This part joins a drive wheel's frame to the slewing ring above and carries the steering drive. Datum: steering axis, upper face; y points to the rear.

- Ring, above: spigot 110 across, 3 high; eight M10 screws on a 148 circle, 10° and 45° either side of ±x, which pass through into threads in the frame; 8 mm pins at y ±74.
- Frame, below: 8 mm dowels at (±32, 52.5), M6 threads at (±87, ±8).
- Steering reducer, below, at (126.8, 110.2): 90 across, pilot 60 × 3, four M8 on 76 at 45°. Its 40 mm hub passes up; its gear, 84 across, turns 4.5 above the datum. Peak 276 N m.
- Stop block, above, radius 110, at 55°: M8, 8 mm dowels 9° either side.
- Sensors M12 × 1, radius 116, at 19°, 91°, 235°.
- Cable clip: M6 at (−14, 80).
- Weight: 19.6 kN. 200 a year.

The ring sits right over the frame, so the weight only squeezes this part. What it must do is hold many positions true to each other, and a flat plate does that. It is 6061-T6, faced to 10 mm from 12 mm stock; ring bore, reducer seat and dowel holes are milled in one set-up, which fixes the gear centres.

The outline is a round end of 145 mm radius with a tongue to x = 172. Its far corner, rounded to 30 mm, covers the reducer's flat face; only the reducer's chamfered rim stands out, by 0.9 mm at the rear.

The steering gear turns only 4.5 mm above the plate, and the ring covers the frame's M6 screws. Both sets are therefore countersunk. The reducer's pilot sits in a 3.5 mm recess, and a 44 mm hole clears its hub by 2 mm.

Dowel holes for the frame are 8.03 mm, so the plate slips over them; those for ring and stop are 8. The tongue also has two 10 mm holes and a spare M6 thread.

CAD program (build123d, mm):

```python
"""Top plate."""

from math import acos, atan2, cos, degrees, radians, sin
from typing import NamedTuple
from build123d import *

class Gear(NamedTuple):
    """Involute spur teeth of 20 degrees, the first on +X. An internal gear is given by the shape of its gaps."""

    module: float
    teeth: int
    shift: float = 0
    thinned: float = 0.06
    addendum: float = 1
    dedendum: float = 1.25

    @property
    def pitch(self):
        return self.module * self.teeth / 2

    @property
    def tip(self):
        return self.pitch + self.module * (self.addendum + self.shift)

    @property
    def root(self):
        return self.pitch - self.module * (self.dedendum - self.shift)


def polar(radius, angle):
    return radius * cos(radians(angle)), radius * sin(radians(angle))


def circle(radius, count, start=0):
    return [polar(radius, start + 360 * k / count) for k in range(count)]


CLEARANCE = {3: 3.4, 4: 4.5, 5: 5.5, 6: 6.6, 8: 9, 10: 11}
SINK_D = {6: 13.5, 8: 18}  # ISO 10642
DOWEL_PLAY = 0.03  # a solid dowel is pressed into one piece, and the other piece's hole is reamed so much over size
LEAD_IN = 0.5
DECK, DECK_T, DECK_R, TONGUE, TONGUE_CORNER_R, DECK_EDGE = 275, 10, 145, 172, 40, 1
TONGUE_HOLES, TONGUE_HOLE_D = [(141, -70), (141, -86)], 10
TONGUE_TAPS = [(114, -80)]
SIDE_IN = 40
SIDE_OUT = 65
SIDE_MID = (SIDE_IN + SIDE_OUT) / 2
DECK_SCREW_AT = (87, 8)
DECK_DOWEL_X = 32
DOWEL_D = 8
DECK_SCREWS = [(a * DECK_SCREW_AT[0], b * DECK_SCREW_AT[1]) for a in (-1, 1) for b in (-1, 1)]
DECK_DOWELS = [(a * DECK_DOWEL_X, SIDE_MID) for a in (-1, 1)]  # in the rear plate only, so that the front plate draws off for a change of tyre
SLEW = Gear(3, 87, -0.5, 0.08)
INNER_PILOT_R = 55
RING_BOLT_R = 74
BLOCK_BOLT_ANGLE = 10
SIDE_BOLT_ANGLE = 45
RING_BOLTS = [polar(RING_BOLT_R, turn + side * a) for turn in (0, 180) for side in (-1, 1) for a in (BLOCK_BOLT_ANGLE, SIDE_BOLT_ANGLE)]
RING_DOWELS = circle(RING_BOLT_R, 2, 90)
PINION = Gear(3, 25, 0.5, 0.08)
STEER_ANGLE = 41
STEER_AT = polar(SLEW.pitch + PINION.pitch, STEER_ANGLE)
REDUCER_PILOT_R = 30
PILOT_H = 3
REDUCER_BOLT_R = 38
REDUCER_TAPS = circle(REDUCER_BOLT_R, 4, 45)
FAR_CORNER_R = 30
REDUCER_BOLTS = [(STEER_AT[0] + x, STEER_AT[1] + y) for x, y in REDUCER_TAPS]
PINION_HOLE_R = 22
LIMIT_ANGLE = 144
HOME_ANGLE = 235
SENSOR_R = 116
SENSOR_D = 12
SENSORS = [polar(SENSOR_R, HOME_ANGLE + a) for a in (0, -LIMIT_ANGLE, LIMIT_ANGLE)]
TRACK_R = 110
STOP_DOWEL_ANGLE = 9
STOP_SCREW_AT, STOP_DOWELS_AT = polar(TRACK_R, HOME_ANGLE + 180), [polar(TRACK_R, HOME_ANGLE + 180 + side * STOP_DOWEL_ANGLE) for side in (-1, 1)]
P_CLIP_R = 10.5
P_CLIP_T = 2
P_CLIP_REACH = 20
BORE_EDGE = 1.5
P_CLIP_AT = (6, 80, DECK - DECK_T - P_CLIP_T - P_CLIP_R)
P_CLIP_TAP = (P_CLIP_AT[0] - P_CLIP_REACH, P_CLIP_AT[1])


def on(station, points, facing=1):
    """Places on a face square to Z, which looks along +Z or -Z."""
    return [Location((x, y, station), (0 if facing > 0 else 180, 0, 0)) for x, y in points]


def pocket(d, depth):
    Cylinder(d / 2, depth, align=(Align.CENTER, Align.CENTER, Align.MAX), mode=Mode.SUBTRACT)


def lead_in(d, size=LEAD_IN):
    Cone(d / 2, d / 2 + size, size, align=(Align.CENTER, Align.CENTER, Align.MAX), mode=Mode.SUBTRACT)


def deck_outline():
    """A round end, the tongue's near corner, and its far corner round the steering drive."""
    corner = Vector(STEER_AT) + Vector(1, 1) * (TONGUE - STEER_AT[0] - FAR_CORNER_R)
    back = degrees(atan2(corner.Y, corner.X) + acos((DECK_R - FAR_CORNER_R) / corner.length))
    far = [corner + Vector(polar(FAR_CORNER_R, a)) for a in (0, back / 2, back)]
    with BuildSketch() as sketch:
        with BuildLine():
            ThreePointArc(polar(DECK_R, back), (-DECK_R, 0), (0, -DECK_R))
            FilletPolyline((0, -DECK_R), (TONGUE, -DECK_R), far[0], radius=TONGUE_CORNER_R)
            ThreePointArc(*far)
            Line(far[2], polar(DECK_R, back))
        make_face()
    return sketch.sketch


def station(at, facing=1):
    return on(at, [(0, 0)], facing)[0]


with BuildPart() as piece:
    extrude(deck_outline(), amount=DECK_T, dir=(0, 0, -1))
    chamfer(piece.edges().group_by(Axis.Z)[-1], DECK_EDGE)
    Hole(INNER_PILOT_R)
    lead_in(2 * INNER_PILOT_R)
    with Locations(station(-DECK_T, -1)):
        lead_in(2 * INNER_PILOT_R, BORE_EDGE)
    with Locations(STEER_AT):
        Hole(PINION_HOLE_R)
    with Locations(on(-DECK_T, [STEER_AT], -1)):
        pocket(2 * REDUCER_PILOT_R, PILOT_H + 0.5)
        lead_in(2 * REDUCER_PILOT_R)
    for places, d in ((DECK_SCREWS, 6), (REDUCER_BOLTS, 8)):
        with Locations(places):
            CounterSinkHole(CLEARANCE[d] / 2, SINK_D[d] / 2, counter_sink_angle=90)
    for places, d in ((RING_BOLTS, CLEARANCE[10]), (DECK_DOWELS, DOWEL_D + DOWEL_PLAY), (RING_DOWELS + STOP_DOWELS_AT, DOWEL_D),
                      ([STOP_SCREW_AT], CLEARANCE[8]), (SENSORS, SENSOR_D), (TONGUE_HOLES, TONGUE_HOLE_D), ([*TONGUE_TAPS, P_CLIP_TAP], 6)):
        with Locations(places):
            Hole(d / 2)

result = piece.part
```
